Staff lift the filter bag off a pool robot by this part, 300 a year. Radii and x (forward), y are from the duct's axis, heights from the floor.

Below is a fixed ring, 70 mm in outside radius, with a seat at 301. On the seat lies a foam gasket, radius 55 to 61.6, to be squeezed from 3 mm to 2. A lip round it, radius 61.3 to 63.9, rises to 306 and centres you. Two turn buttons pivot at x −20, y ±87. They stand on lugs of the ring, whose tops are at 298; beside each, a guard at x −10 to 12, y ±75 to ±86 rises to 316. Their fingers, 11.6 mm wide underneath, reach in to y 72 with undersides at 325, and each has a nub 0.5 mm high at y ±76 that should click in.

On top goes a polypropylene valve frame, radius 54 to 66, fixed for good. The bag is tied on below it with a drawstring. A clogged bag lifts everything with 93 N, and up to 6 kg of sand rests on the frame. Sun and chlorinated water.

The valve frame is polypropylene and stays on for good, so the collar is polypropylene too and the two can be welded. It must be a UV-stabilised grade, since plain polypropylene turns brittle in the sun. It is injection moulded with 3 mm walls.

A central neck, 61 mm in radius, does three jobs. Its foot ends at 303 and squeezes the gasket by 1 mm. It slides into the ring's lip with 0.3 mm to spare. Above the deck it stands up 16 mm to 341, where the bag is tied; the wider frame on top keeps the drawstring from slipping off.

An outer wall closes over the fixed ring. At the front it runs down to 287 as an apron; elsewhere it stops at 301 to clear the latch lugs.

Wings at deck height reach out to y ±79 under the latch fingers. The buttons stand behind the axis, so a clogged bag also tips the front up, about the fingers' front edges at x −14. Only the gasket's push at the rear resists that. With the foam just unloaded at the front, its push acts half the foot's radius, 30 mm, behind the axis, and must be 93 × 14 / (30 − 14) = 81 N. On the foot's 1012 mm², squeezed 0.8 mm on average, that takes a foam that resists the 1 mm squeeze with at least 0.1 N/mm²; a softer one leaks at the front. Each wing then takes (93 + 81) / 2 = 87 N, but only about 5 mm outside the wall, so it hardly bends. Small dimples take the nubs. A round boss marks the front.

The model, in CadQuery:

```python
"""Collar."""

import math
import cadquery as cq

SIDES = (1, -1)  # left, right
RING_R = 70
SEAT_Z = 301
MOULD_WALL = 3
COLLAR_R, COLLAR_Z, COLLAR_SEAM_Z, COLLAR_TOP = 73.5, 287, 304, 325
NECK_R, NECK_TOP, BOSS_D, BOSS_H, WING_RIBS_X = 61, 341, 28, 1.5, (16, 29)  # the bag is tied on the neck; a round boss stands on the collar's front
LATCH_X = -20
LATCH_Y = 87
NUB_R = 11
NUB_H = 0.5
GASKET_GAP = 2

w, deck, foot = MOULD_WALL, COLLAR_TOP - MOULD_WALL, SEAT_Z + GASKET_GAP
wall = [(RING_R + 0.1, deck), (RING_R + 0.45, COLLAR_Z), (COLLAR_R - 0.6, COLLAR_Z), (COLLAR_R - 0.4, COLLAR_SEAM_Z), (COLLAR_R - 0.2, COLLAR_SEAM_Z), (COLLAR_R, deck), (COLLAR_R - 0.1, COLLAR_TOP)]
neck = [(NECK_R + 0.2, COLLAR_TOP), (NECK_R, NECK_TOP), (NECK_R - w + 0.3, NECK_TOP), (NECK_R - w + 0.1, deck), (NECK_R - w + 0.3, foot), (NECK_R, foot), (NECK_R + 0.2, deck)]
collar = (
    cq.Workplane("XZ")
    .polyline(wall + neck)
    .close()
    .revolve(360, (0, 0, 0), (0, 1, 0))
    .edges("%CIRCLE")
    .filter(lambda e: abs(e.radius() - (COLLAR_R - 0.1)) < 0.01)
    .fillet(1)
)

# the apron stays at the front only
apron_cut = (
    cq.Workplane("XZ")
    .polyline([(-80, 280), (36, 280), (22, SEAT_Z), (-80, SEAT_Z)])
    .close()
    .extrude(80, both=True)
    .edges("|Y")
    .edges(">Z")
    .edges(">X")
    .fillet(8)
)
collar = collar.cut(apron_cut)

# wings that the latches hold down
wings = (
    cq.Workplane("XY", origin=(LATCH_X + 12, 0, deck))
    .box(84, 2 * (LATCH_Y - 8), w, centered=(True, True, False))
    .edges("|Z")
    .fillet(10)
    .cut(cq.Workplane("XY", origin=(0, 0, deck)).circle(COLLAR_R - 2).extrude(w))
)
collar = collar.union(wings)

# moulded ribs under the wings: they narrow by a degree
for x in WING_RIBS_X:
    root = math.sqrt((COLLAR_R - 1.5) ** 2 - x**2)
    for s in SIDES:
        rib = (
            cq.Workplane("XY", origin=(x, s * (root + 3.5), deck))
            .rect(2, 7)
            .extrude(COLLAR_SEAM_Z - 1 - deck, taper=1)
        )
        collar = collar.union(rib)

boss = cq.Solid.makeCone(
    BOSS_D / 2,
    BOSS_D / 2 - 1.5,
    BOSS_H + 2.4,
    pnt=cq.Vector(COLLAR_R - 2.4, 0, COLLAR_SEAM_Z),
    dir=cq.Vector(1, 0, 0),
)
collar = collar.union(cq.Workplane(obj=boss))

for s in SIDES:  # dimples
    dimple = cq.Solid.makeCone(
        0.8,
        1.8,
        NUB_H + 0.1,
        pnt=cq.Vector(LATCH_X, s * (LATCH_Y - NUB_R), COLLAR_TOP - NUB_H - 0.1),
        dir=cq.Vector(0, 0, 1),
    )
    collar = collar.cut(cq.Workplane(obj=dimple))

result = collar
```
